Under the 25 mm wide bottom rail of a mobile whiteboard, something must support the lower edges of two glass panes and guard them from below. From the rail's centre, each pane with its backing weighs 19.6 kg and rests on two rubber pads, 80 mm long, centred at x = ±220 and y = ±17 mm; the glass surfaces are at y = ±19 mm. M10 screws pass at x = ±295 and ±315 mm and 8 mm dowels at ±395 mm, all clamped against a foot beneath, while 5 mm drain holes at ±419.5 mm must stay open; 2,000 are needed a year, and the piece should be barely visible.

A thin strip of S235 does this with only a 1.5 mm line showing. At 40 mm wide it reaches 1 mm past each glass surface, so the lower edge is covered, except for 14.5 mm at each end. At 830 mm long it stops 2 mm short of the drain holes.

It is laser-cut with all its holes. Six 8 mm holes, 140 mm apart, take plug welds into the rail, so no weld bead lies where the glass sits. Two of them, at ±210 mm, lie between the front and rear pads. If the glue carried nothing, each of those plugs would hold about 193 N, or 4 MPa.

The screw and dowel holes are 13 mm. They still clear everything if the strip is welded 1 mm out of place. Clamped between rail and foot, the strip acts as a solid shim.

The part in FreeCAD (millimetres):

```python
"""Ledge."""

import FreeCAD as App
import Part
from FreeCAD import Vector

EDGE_W = 40
LEDGE_L, LEDGE_T, LEDGE_R = 830, 1.5, 2  # carries the panes, and runs across both feet
PLUG_D, PLUG_PITCH, PLUGS = 8, 140, 6  # plug welds of the ledge
LEDGE_HOLE = 13  # clears screws and dowels when the ledge is welded on 1 off its place
SCREW_PITCH = 20
DOWEL_X = 90
FOOT_X = 305
SIDES = (-1, 1)
SCREW_XS = [s * SCREW_PITCH / 2 for s in SIDES]
PLUG_XS = [(k - (PLUGS - 1) / 2) * PLUG_PITCH for k in range(PLUGS)]
RAIL_SCREW_XS = [s * FOOT_X + x for s in SIDES for x in SCREW_XS]
RAIL_DOWEL_XS = [s * (FOOT_X + DOWEL_X) for s in SIDES]

ledge = Part.makeBox(LEDGE_L, EDGE_W, LEDGE_T, Vector(-LEDGE_L / 2, -EDGE_W / 2, 0))
upright = [e for e in ledge.Edges if e.BoundBox.ZLength > LEDGE_T / 2]
ledge = ledge.makeFillet(LEDGE_R, upright)

holes = [
    Part.makeCylinder(LEDGE_HOLE / 2, LEDGE_T + 2, Vector(x, 0, -1))
    for x in RAIL_SCREW_XS + RAIL_DOWEL_XS
]
holes += [Part.makeCylinder(PLUG_D / 2, LEDGE_T + 2, Vector(x, 0, -1)) for x in PLUG_XS]
ledge = ledge.cut(holes)

result = ledge
Part.show(result)
```
